A single hinge pin ties together a towing link, a wheeled trolley and the cradle of a crane's travel drive. Counted from the middle of the pin to either side, it passes a ball bush of 20 mm bore out to 14.8 mm, a trolley cheek with a 20 mm hole from 19 to 23 mm, and a cradle ear with a 20 mm hole from 38 to 47 mm; loose spacers fill the gaps. Outside the ears lie a 3 mm washer on one side and a 4 mm washer on the other. The cheeks load it with up to 1,640 N upward in all, and the link with 500 N along the rail. The trolley rocks 3° and the link swings freely. Fitters must be able to take it out overhead with hand tools. It gets damp and dust at -15 to +40 °C; 1,500 are made a year.

Each cheek puts 820 N on the pin, 21.5 mm from the middle of its ear: 17.6 N m. The link's pull adds at most 250 N x 42.5 mm = 10.6 N m, at right angles. Together that is 20.6 N m, or 27 MPa in a 19.9 mm section. Strength is no issue, so the bores set the diameter, with 0.1 mm of play for assembly by hand.

Plain C45 bar, turned and blackened, is enough. A head would need thicker bar, so the pin is the same at both ends: a 5 mm cross hole, 53.5 mm from the middle, takes a spring pin outside each washer. There the holes lie beyond the ears, where nothing bends the pin. The two washers differ by 1 mm, so the pin settles half a millimetre off centre and keeps about 0.5 mm of float at each end. Its length of 124 mm leaves 6 mm of metal outside each hole, and 1 mm chamfers lead it through the stack.

The part in CadQuery (millimetres):

```python
"""Pivot pin."""

import cadquery as cq

PIN_D = 20
PIN_PLAY = 0.1
PIN_EDGE = 1
PIVOT_PIN_L = 124
CROSS_PIN_D = 5
PIVOT_CROSS_Y = 53.5

length = PIVOT_PIN_L
cross = PIVOT_CROSS_Y

pin = (
    cq.Workplane("XY")
    .cylinder(length, (PIN_D - PIN_PLAY) / 2)
    .faces("|Z")
    .edges()
    .chamfer(PIN_EDGE)
)
cross_holes = (
    cq.Workplane("YZ")
    .pushPoints([(0, -cross), (0, cross)])
    .circle(CROSS_PIN_D / 2)
    .extrude(PIN_D, both=True)
)

result = pin.cut(cross_holes)
```
